- 2,000,000 a year, for a throwaway 50 mL pipette.
- Purpose: liquid enters and leaves the pipette through this piece. It must drain fully and mustn't drip when the pipette is held full.
- Mates with a clear polystyrene tube, 24.5 mm outside, with a 22.4 mm bore held to 0.1 mm. Datum: the tube's end face, which may be 0.2 mm out of square. The joint must be airtight, with no adhesive and no crevice.
- The tube's lowest line reads 5 mL from the outlet and must stand on the tube, clear of the joint.
- The 50 mL level is 117 mm above the datum; that volume should run out within 15 s.
- Room: up to 65 mm beyond the datum; must enter a 27 mm vessel mouth.
- Loads: 5 N sideways at the outlet; 0.4 bar inside.
- Water, media and buffers, -20 to +50 °C, gamma sterilised.

Polystyrene like the tube's can be welded to it without glue, and injection moulding forms the cone and joint in one shot.

Because the cut end may be out of square, the weld uses the bore. A spigot 2 mm long and 22.7 mm across melts into it, led by a 22.1 mm lip. A groove 0.5 mm wide and 0.6 mm deep takes the melt, and the tube stops on the land outside it. The spigot flares inside to a pointed lip, so no ledge holds liquid.

The outlet is 3 mm: small enough for surface tension to keep air out, yet 50 mL should drain in roughly 8 s if air enters freely. A 12° cone and a 60° shoulder slope everything to it. The piece reaches 39 mm beyond the datum and holds about 4.5 mL, which puts the 5 mL line about 3 mm up the tube.

The cone's wall is 1.05 mm. The knock gives about 5 N × 6 mm / 14 mm³ = 2 MPa where the nozzle meets the cone.

The model, in build123d:

```python
"""Tip. X runs from the outlet, at 0, toward the tube, whose end face (the datum) is at TIP_L."""

from math import cos, radians, sin, tan
from build123d import *

EDGE_R = 0.3
BARREL_D = 24.5
BORE = 22.4  # held to 0.1, which is 0.9% of the volume
R = BARREL_D / 2
WALL = R - BORE / 2
SPIGOT_L = 2
SPIGOT_R = BORE / 2 + 0.15  # as moulded; what stands over the bore melts
SPIGOT_IN = BORE / 2 - 0.6
THROAT_R = SPIGOT_IN + 0.1  # draft inside the spigot, which then flares to its lip
LIP_R = BORE / 2 - 0.15  # enters the cold bore and centres the moulding
LEAD_L = 0.5  # from the lip to the full spigot; the first melt fills this lead-in
TRAP_W, TRAP_H, TRAP_R = 0.5, 0.6, 0.2  # groove round the spigot's root that takes the rest of the melt
COLLAR_L = 1.5  # from the seam to the mould's parting line and gate
TIP_L = 39
OUTLET_D = 3
NOZZLE_D = 5.3
NOZZLE_L = 6
NOZZLE_ANGLE = 1
CONE_L = 27.5
CONE_ANGLE = 12
SHOULDER_ANGLE = 60
SHOULDER_R = 1.5
CONE_X = NOZZLE_L + CONE_L
NOZZLE_R = NOZZLE_D / 2 + NOZZLE_L * tan(radians(NOZZLE_ANGLE))
CONE_R = NOZZLE_R + CONE_L * tan(radians(CONE_ANGLE))


def corners(sketch, *points):
    """The sketch's vertices at these points."""
    return [sketch.vertices().sort_by_distance(p)[0] for p in points]


def trap_floor(x, way):
    """The two corners at the bottom of the flash trap."""
    return [(x - way * TRAP_H, SPIGOT_R + TRAP_W), (x - way * TRAP_H, SPIGOT_R)]


def shear_joint(x, way):
    """Outline from the collar over the seam at x and the flash trap to the lip of the spigot, which points along way."""
    end = x + way * SPIGOT_L
    return [(x - way * COLLAR_L, R), (x, R), (x, SPIGOT_R + TRAP_W), *trap_floor(x, way), (end - way * LEAD_L, SPIGOT_R), (end, LIP_R)]


def shoulder(wall, radius):
    """Where the tip's shoulder leaves the cone and where it reaches radius, at wall under the outside."""
    mean, half = radians(SHOULDER_ANGLE + CONE_ANGLE) / 2, radians(SHOULDER_ANGLE - CONE_ANGLE) / 2
    x, r = CONE_X + wall * sin(mean) / cos(half), CONE_R - wall * cos(mean) / cos(half)
    return (x, r), (x + (radius - r) / tan(radians(SHOULDER_ANGLE)), radius)


def tip_room():
    """What the tip holds, up to its lip; from there every face slopes to the outlet."""
    end = TIP_L + SPIGOT_L
    neck = (NOZZLE_L, NOZZLE_R - WALL / cos(radians(CONE_ANGLE)))
    foot, rim = shoulder(WALL, SPIGOT_IN)
    with BuildPart() as room:
        with BuildSketch() as section:
            Polygon((0, 0), (end, 0), (end, LIP_R), (end - LEAD_L, THROAT_R), rim, foot, neck, (0, OUTLET_D / 2), align=None)
            fillet(corners(section, foot), SHOULDER_R + WALL)
            fillet(corners(section, rim), SHOULDER_R / 2)
        revolve(axis=Axis.X)
    return room.part


foot, rim = shoulder(0, R)
nose = (0, NOZZLE_D / 2)
with BuildPart() as tip:
    with BuildSketch() as section:
        Polygon((0, 0), (TIP_L + SPIGOT_L, 0), *shear_joint(TIP_L, 1)[::-1], rim, foot, (NOZZLE_L, NOZZLE_R), nose, align=None)
        fillet(corners(section, foot, rim), SHOULDER_R)
        fillet(corners(section, nose), EDGE_R)
        fillet(corners(section, *trap_floor(TIP_L, 1)), TRAP_R)
    revolve(axis=Axis.X)
    add(tip_room(), mode=Mode.SUBTRACT)

result = tip.part
```
